This plate closes a cabinet and carries a mill that is wheeled by hand, so weight counts. Ten a year; dry chips.

(x,y) from the middle of its top, y back:
- Guard, 650x720 outside, rails 40 wide: 6.6 mm holes at (±210,±340), (±305,±200).
- Slide base, x -14 to 134, y -200 to 120: 6.6 mm holes at x 38 and 82, y -120, -50 and 20.
- Columns, 20 wide, x ±270, y 60 to 240: M8 threads at y 85, 150, 215.
- Alignment pins, 6 mm, from below: (15,-10), (105,100), (±270,117), (±270,183).
- Frame pads below, 30 square, 9 mm holes: (±303,±260).
- Cable glands, 40 mm, for a 7 mm wall: (-195,288), (-50,288), (210,288), (-146,-5), (-250,-5).
- Button box, front face, 16 down: 5.5 mm holes at x -275, -121; leads at x -158.
- Cable clamps, on top, for the loop of leads to the moving X slide: 5.5 mm holes at (-162,84), (-162,100).
- Lamp, below: 4.5 mm holes at (±170,-316).
- Earth lug, below: 4.3 mm hole at (0,120).

A breaking cutter pushes 860 N sideways, up to 290 above the top.

The cutter's force runs from the slide base through this plate to the columns, so that path stays solid at 30 mm. Elsewhere seven pockets, 23 mm deep from below, take about 13 of the plate's 38 kg. The 7 mm skin that remains is what the cable glands grip. A rim at least 40 mm wide stays under the guard and over the frame pads.

I use stress-relieved 6061 plate. Even so, pocketing lets it move, and the top is faced last, after it has settled. Milling suits ten a year; a casting would need a pattern.

Thirty millimetres also give room for M6 threads 15 mm deep from above and M8 threads 20 mm deep from below. Pin holes run right through, for reaming after alignment. The box's leads enter by a 10 mm hole from the front edge into the first pocket. Black anodising protects it from chips. It also insulates, so the earth lug sits on a toothed washer that bites through to the metal.

The model, in build123d:

```python
"""Deck."""

from collections import namedtuple
from functools import cache
from build123d import *

UP = (0, 0, 1)
DOWN = (0, 0, -1)
BACK = (0, 1, 0)
ON = (Align.CENTER, Align.CENTER, Align.MIN)
PITCH = {3: 0.5, 4: 0.7, 5: 0.8, 6: 1, 8: 1.25, 12: 1.75}
CLEAR = {3: 3.4, 4: 4.5, 5: 5.5, 6: 6.6, 8: 9}
COUNTERBORE = {3: 6.5, 4: 8, 5: 9.5, 6: 11, 8: 14}
DOWEL, DOWEL_L, DOWEL_IN = 6, 20, 10  # pull dowels to ISO 8735, m6; each goes so far into its blind hole
DOWEL_WAY = 7
DOWEL_DRILL, REAMER_ROOM = 5.8, 0.5  # the drill before either reamer, and how much deeper it goes
Row = namedtuple("Row", "kind d depth spots way through head sink")


def tapped(d, depth, spots, way=DOWN, through=False):
    return Row("tap", d, depth, spots, way, through, 0, 0)


def cleared(screw, depth, spots, way=DOWN, sink=0):
    return Row("drill", CLEAR[screw], depth, spots, way, True, COUNTERBORE[screw] if sink else 0, sink)


def drilled(d, depth, spots, way=DOWN, through=True):
    return Row("drill", d, depth, spots, way, through, 0, 0)


def dowel_ways(depth, spots, way):
    return Row("ream", DOWEL, depth, spots, way, True, DOWEL_WAY, depth - DOWEL_L + DOWEL_IN)


def grid(xs, ys, zs):
    return [(x, y, z) for x in xs for y in ys for z in zs]


def pair(offset, middle=0):
    return (middle - offset, middle + offset)


def drill(*rows):
    """Cuts rows of holes in the part being built. A blind thread has three pitches of core hole under it."""
    for row in rows:
        with Locations(*[Plane(spot, z_dir=row.way) for spot in row.spots]):
            Cylinder(row.d / 2, row.depth, align=ON, mode=Mode.SUBTRACT)
            if row.head:
                Cylinder(row.head / 2, row.sink, align=ON, mode=Mode.SUBTRACT)
            if row.kind == "tap" and not row.through:
                Cylinder((row.d - PITCH[row.d]) / 2, row.depth + 3 * PITCH[row.d], align=ON, mode=Mode.SUBTRACT)
            if row.kind == "ream":  # the drill's point: at the end of a dowel's way, or under its blind hole
                radius, depth = (row.head / 2, row.sink) if row.through else (DOWEL_DRILL / 2, row.depth + REAMER_ROOM)
                Cylinder(radius, depth, align=ON, mode=Mode.SUBTRACT)
                with Locations((0, 0, depth)):
                    Cone(radius, 0, 0.6 * radius, align=ON, mode=Mode.SUBTRACT)


def pocket(plane, xs, ys, radius, depth):
    """A round-cornered pocket, sunk into the plane."""
    with BuildSketch(plane) as shape:
        with Locations((sum(xs) / 2, sum(ys) / 2)):
            RectangleRounded(xs[1] - xs[0], ys[1] - ys[0], radius)
    extrude(shape.sketch, amount=-depth, mode=Mode.SUBTRACT)


WIDTH, DEPTH, HEIGHT = 650, 720, 1500  # guard
DECK_Z, DECK_T, DECK_R = 700, 30, 5
SKIN = 1  # cabinet sheet
MILL_X, MILL_Y = 60, -50  # the spindle's axis
TUBE = 40
RIVET_HEAD = 1
TUBE_IN = TUBE / 2 + RIVET_HEAD  # from a panel to the middle of its tube
INSIDE_X = WIDTH / 2 - SKIN
LEG_X = INSIDE_X - TUBE_IN
DECK_BOLT_Y = pair(260)
BAR = 40
POST_X, POST_Y = WIDTH / 2 - BAR / 2, DEPTH / 2 - BAR / 2
RING_Z = (DECK_Z + BAR / 2, HEIGHT - BAR / 2)
HOLD_X, HOLD_Y = pair(210), pair(200)  # screws that hold the guard down
BOX = (140, 42, 60)
BOX_AT = (-198, 696)
EAR = 14
EAR_T = 5
BOX_SCREWS = cleared(5, EAR_T, grid(pair(BOX[0] / 2 + EAR / 2), (RING_Z[0] - BOX_AT[1], -12), [EAR_T]))
STOP_X = 40
BASE_H = 36
GUIDE_H = 28
STAGE = BASE_H + GUIDE_H  # from one base up to the next
LAND_H = 3
BRACKET_L = 85
Feed = namedtuple("Feed", "stroke rail thread start shift land")
LONG = Feed(150, 300, 220, -165, 0, LAND_H)
DOWEL_Y = 45  # the slide base is pinned from below, so that no chip of that falls on rails or screw
BASE_SPOTS, BASE_DOWELS = [(x, y) for x in (-70, 0, 70) for y in pair(22)], [(40, DOWEL_Y), (150, -DOWEL_Y)]


def base_end(feed):
    return feed.shift + feed.thread / 2 + BRACKET_L


ARM_T = 4
ARM_CLAMP_Y = (-134, -150)
Clamp = namedtuple("Clamp", "name eye high ear")
CABLE_CLAMPS = [Clamp(name, eye, eye / 2 + 2, eye / 2 + 8) for name, eye in (("Cable clamp", 13), ("Medium cable clamp", 10), ("Small cable clamp", 8))]
LARGE_CLAMP, MEDIUM_CLAMP, SMALL_CLAMP = CABLE_CLAMPS
HEAD_T = 18
SPINDLE_OUT = 28
PORTAL_X = 280
COLUMN_T = 20
PORTAL_Y = MILL_Y + SPINDLE_OUT + HEAD_T + STAGE
FOOT_SCREW_Y = (25, 90, 155)
FOOT_DOWEL_Y = (57, 123)
DECK_POCKETS = [((-285, -30), (-305, -140)), ((-14, 134), (-305, -216)), ((150, 285), (-305, -140)), ((-285, -30), (-124, 28)), ((150, 285), (-124, -10)),
                ((-245, -8), (150, 320)), ((8, 245), (150, 320))]
DECK_POCKET_DEEP, DECK_POCKET_R, BUSH_D = 23, 16, 40
BUSHES = {"left": (-195, 288), "middle": (-50, 288), "right": (210, 288), "saddle": (-146, -5), "air": (-250, -5)}
HOLD_SPOTS = grid(HOLD_X, pair(POST_Y), [0]) + grid(pair(POST_X), HOLD_Y, [0])
COLUMN_X, LAMP_Y, LAMP_X, BOX_LEAD_Z = pair(PORTAL_X - COLUMN_T / 2), -316, pair(170), -16
DECK_EARTH = (0, 120, -DECK_T)
DECK_COLUMN_HOLES = cleared(8, DECK_T, grid(COLUMN_X, [PORTAL_Y + y for y in FOOT_SCREW_Y], [-DECK_T]), UP, sink=12)
DECK_BOLTS = tapped(8, 20, grid(pair(LEG_X), DECK_BOLT_Y, [-DECK_T]), UP)
DECK_DOWELS = [dowel_ways(DECK_T, [(MILL_X - y, MILL_Y + x, -DECK_T) for x, y in BASE_DOWELS] + grid(COLUMN_X, [PORTAL_Y + y for y in FOOT_DOWEL_Y], [-DECK_T]), UP)]
LOOP_X, LOOP_Y = MILL_X - base_end(LONG) - ARM_T - LARGE_CLAMP.high, [MILL_Y - y for y in ARM_CLAMP_Y]  # the fixed end of the X leads' loop lies right under the moving one
DECK_HOLES = [tapped(6, 15, HOLD_SPOTS + [(MILL_X - y, MILL_Y + x, 0) for x, y in BASE_SPOTS]),
              DECK_COLUMN_HOLES, DECK_BOLTS, tapped(5, 10, grid([LOOP_X - LARGE_CLAMP.ear], LOOP_Y, [0])),
              tapped(4, 10, [*grid(LAMP_X, [LAMP_Y], [-DECK_T]), DECK_EARTH], UP),
              tapped(5, 13, [(BOX_AT[0] + x, -DEPTH / 2, BOX_AT[1] + y - DECK_Z) for x, y, _ in BOX_SCREWS.spots if y < 0], BACK),
              drilled(10, DEPTH / 2 + DECK_POCKETS[0][1][0] + 1, [(BOX_AT[0] + STOP_X, -DEPTH / 2, BOX_LEAD_Z)], BACK)]


@cache
def make_deck():
    with BuildPart() as deck:
        with BuildSketch():
            RectangleRounded(WIDTH, DEPTH, DECK_R)
            with Locations(*BUSHES.values()):
                Circle(BUSH_D / 2, mode=Mode.SUBTRACT)
        extrude(amount=-DECK_T)
        for xs, ys in DECK_POCKETS:
            pocket(Plane.XY.offset(DECK_POCKET_DEEP - DECK_T), xs, ys, DECK_POCKET_R, DECK_POCKET_DEEP)
        drill(*DECK_HOLES, *DECK_DOWELS)
    return deck.part


result = make_deck()
```
